- Joins a rubber hose to a threaded port in a brass water circuit.
- Datum: the port's face.
- Port: G3/8, threaded 12 deep, sealed by a copper washer 17 × 21 × 1.5 on its face.
- Hose: 16 bore, 24 outside, reinforced rubber, held by a clamp. It needs about 25 of length to sit on.
- Two ports lie only 34 apart, and each fitting must still be tightened with a spanner.
- Flow 10 l/min. Pressure 4.4 bar in use and about 6 at worst, which pushes the hose off with 120 N.
- Water or 15% glycol at 5 to 40 °C.
- Three in each unit, so 9,000 a year.

Thread, spanner flats and hose tail lie on one axis, so the fitting is turned complete from hexagon bar. Free-cutting brass matches the ports and needs no coating.

The hexagon is 22 across flats: just enough to cover the 21 mm washer, and small enough that two neighbours keep over 8 mm between their corners. It is 6 thick.

The tail is 26 long. Three ridges of 16.6 stretch the 16 mm hose slightly, and their steep sides face the hexagon, so the hose slips on easily and resists being pushed off.

The thread's stud is 11 long, with a 3 mm undercut that lets the thread run out before the washer. The wall there is 1.8, beside an 11 mm bore. Through that bore 10 l/min flow at 1.75 m/s, so the fitting costs little pressure.

The part in CadQuery (millimetres):

```python
"""Hose barb. Its hexagon stands on z = 0, which the copper washer keeps 1.5 above the port's face; the hose tail points to +z."""

from math import cos, radians, tan
import cadquery as cq

G_3_8 = (16.662, 1.337)
HOSE_BORE = 16
BARB_L = 26
BARB_HEX = 6
BARB_FLATS, BARB_BORE, BARB_STUD, RIDGES, RIDGE_H, RIDGE_ROOT, UNDERCUT = 22, 11, 11, (8, 14, 20), 0.6, 2, 3


def closed(profile, r=0):
    """A turned profile, shut at the radius r."""
    return [(r, profile[0][1]), *profile, (r, profile[-1][1])]


def barb_profile(z):
    """A hose tail that stands on z, from its tip down."""
    crest, root = (HOSE_BORE + RIDGE_H) / 2, (HOSE_BORE - RIDGE_H) / 2
    ridges = [p for k in RIDGES[::-1] for p in ((crest, z + k + 0.5), (crest, z + k), (root, z + k), (root, z + k - RIDGE_ROOT))]
    return [(root - 0.5, z + BARB_L), *ridges, (HOSE_BORE / 2, z + RIDGES[0] - 2 * RIDGE_ROOT), (HOSE_BORE / 2, z)]


def stud_profile(size, z, length, undercut=UNDERCUT):
    """A male thread that stands on z, from its tip down into its undercut."""
    r, root = size[0] / 2, round(size[0] / 2 - 0.75 * size[1], 1)
    return [(root, z + length), (r, z + length - r + root), (r, z + undercut), (root, z + undercut), (root, z)]


def hexagon_profile(flats, top, low):
    """The chamfers of a hexagon."""
    r, lean = flats / 2 - 0.1, tan(radians(30)) * 0.1 * flats
    return [(r, top), (r + 0.1 * flats, top - lean), (r + 0.1 * flats, low + lean), (r, low)]


BARB_TAIL = barb_profile(BARB_HEX) + hexagon_profile(BARB_FLATS, BARB_HEX, 0)[:2]
BARB_THREAD = [(r, -z) for r, z in stud_profile(G_3_8, 0, BARB_STUD) + hexagon_profile(BARB_FLATS, 0, -BARB_HEX)[:2]]  # ISO 228 G3/8

hexagon = (
    cq.Workplane("XY")
    .workplane(offset=-BARB_STUD)
    .polygon(6, BARB_FLATS / cos(radians(30)))
    .extrude(BARB_STUD + BARB_HEX + BARB_L)
)

result = (
    cq.Workplane("XZ")
    .polyline(closed(BARB_TAIL + BARB_THREAD[::-1]))
    .close()
    .revolve(360, (0, 0, 0), (0, 1, 0))
    .intersect(hexagon)
    .faces(">Z")
    .workplane(origin=(0, 0, 0))
    .hole(BARB_BORE)
)
```
